Two stacked ball bearings hold a turning shaft in the lifting slide of a soldering robot. Something must keep them down in their seat. All positions are from the shaft's axis, y toward the guide.

- The bearings are 19 mm across and stand 0.2 mm above the slide. Only the outer ring may be touched.
- A nut, 15 mm over its corners, turns with the shaft; its underside is 2 mm above the bearings.
- The slide has M3 threads on a 13.5 mm radius, at 30, 190 and 290 degrees from x.
- Screw heads of the guide end at y = 11, partly at the same height.
- When the iron is blocked, the shaft pushes up with 300 N.

The job is to press on a narrow ring and stay clear of everything else, which a flat laser-cut washer does. It's 1.9 mm DC01 steel, zinc plated.

The 16.5 mm hole clears the nut's corners by 0.7 mm and still bears on 1.25 mm of the outer ring all round. The outside is a 17.5 mm radius round the three screws, cut straight at y = 10.5 to pass the guide's screw heads with 0.5 mm to spare.

The screws aren't evenly spaced, so two of them take about 128 N each of the 300 N, 4.6 mm from the ring. With 15 mm of width working per screw, that is 590 N mm / 9 mm³ = 65 MPa, which mild steel bears. As the bearings stand proud, the cap pulls down on them before it can touch the slide. So tightening bends it too: at the usual 1 N m an M3 screw pulls with about 1,670 N, which by the same sum is 850 MPa, and the cap stays bent. But it can bend by only 0.2 mm before it lies on the slide, which soft steel takes without cracking, and it goes on pressing with the force that bent it. The softest DC01 yields at 140 MPa, so that is at least 140 MPa x 9 mm³ / 4.6 mm = about 270 N per screw, above the 128 N. Tighten the screws to the usual 1 N m, with threadlocker, and fit a new cap whenever the bearings are changed, as a bent one may not reach the new ones.

The model, in CadQuery:

```python
"""Slider cap."""

import math
import cadquery as cq

CLEAR = {3: 3.4, 4: 4.5, 5: 5.5, 6: 6.6}
CAP_T = 1.9
RETAINER_R = 13.5
RETAINERS = [(RETAINER_R * math.cos(math.radians(a)), RETAINER_R * math.sin(math.radians(a))) for a in (30, 190, 290)]

cap_r = RETAINER_R + 4
flat_y = 10.5  # clears the heads of the guide block's screws
flat_x = math.sqrt(cap_r**2 - flat_y**2)

cap = (
    cq.Workplane("XY")
    .moveTo(-flat_x, flat_y)
    .lineTo(flat_x, flat_y)
    .threePointArc((0, -cap_r), (-flat_x, flat_y))
    .close()
    .extrude(CAP_T)
    .edges("|Z")
    .fillet(1)
    .faces(">Z")
    .workplane(origin=(0, 0, 0))
    .hole(16.5)
    .pushPoints(RETAINERS)
    .hole(CLEAR[3])
)

result = cap
```
